A rod guide and its seal sit in the front of a small air cylinder and must be held there against 19.8 N, repeated 180 times a minute. The guide's front face is the datum: it is 7.4 mm across, with a 6 mm seal pocket open toward this part, and the body around has an M8 × 0.5 internal thread from 1.2 mm behind the face to 3.2 mm ahead of it. A 2.96 mm rod with a cross pin 1.5 mm thick and 2.5 mm long is already in place and must pass through, and levers sweep down to 3.4 mm ahead of the face. The part goes in from the front, in clean air between -10 and 60 °C, and 10,000 are made a year.

The load is small for an 8 mm thread, so the real tasks are covering the seal, clearing the rod and not working loose. I make it a plain threaded ring, turned from 303 bar.

At 2.8 mm long it uses the thread well and stays 0.6 mm short of the levers. The 3.5 mm bore lets the pin through, since the pin's corners lie within 2.92 mm, and still leaves a 1.25 mm wide ledge over the 6 mm pocket to hold the seal.

The outer edges have 0.4 mm chamfers to start the fine thread. A slot 1.0 mm wide and 0.8 mm deep runs across the front for a forked key that straddles the rod. Thread locker keeps the ring from creeping under the repeated blows.

CAD program (FreeCAD, mm):

```python
"""Holder lock."""

import FreeCAD as App
import Part
from FreeCAD import Vector

LOCK_D = 8.0
LOCK_LEN, LOCK_BORE, LOCK_CHAMFER, LOCK_SLOT_W, LOCK_SLOT_DEPTH = 2.8, 3.5, 0.4, 1.0, 0.8

lock = Part.makeCylinder(LOCK_D / 2, LOCK_LEN)
lock = lock.makeChamfer(LOCK_CHAMFER, [e for e in lock.Edges if isinstance(e.Curve, Part.Circle)])
bore = Part.makeCylinder(LOCK_BORE / 2, LOCK_LEN + 2, Vector(0, 0, -1))
slot = Part.makeBox(
    2 * LOCK_D, LOCK_SLOT_W, LOCK_SLOT_DEPTH + 1,
    Vector(-LOCK_D, -LOCK_SLOT_W / 2, LOCK_LEN - LOCK_SLOT_DEPTH),
)
lock = lock.cut(bore).cut(slot)

result = lock
Part.show(result)
```
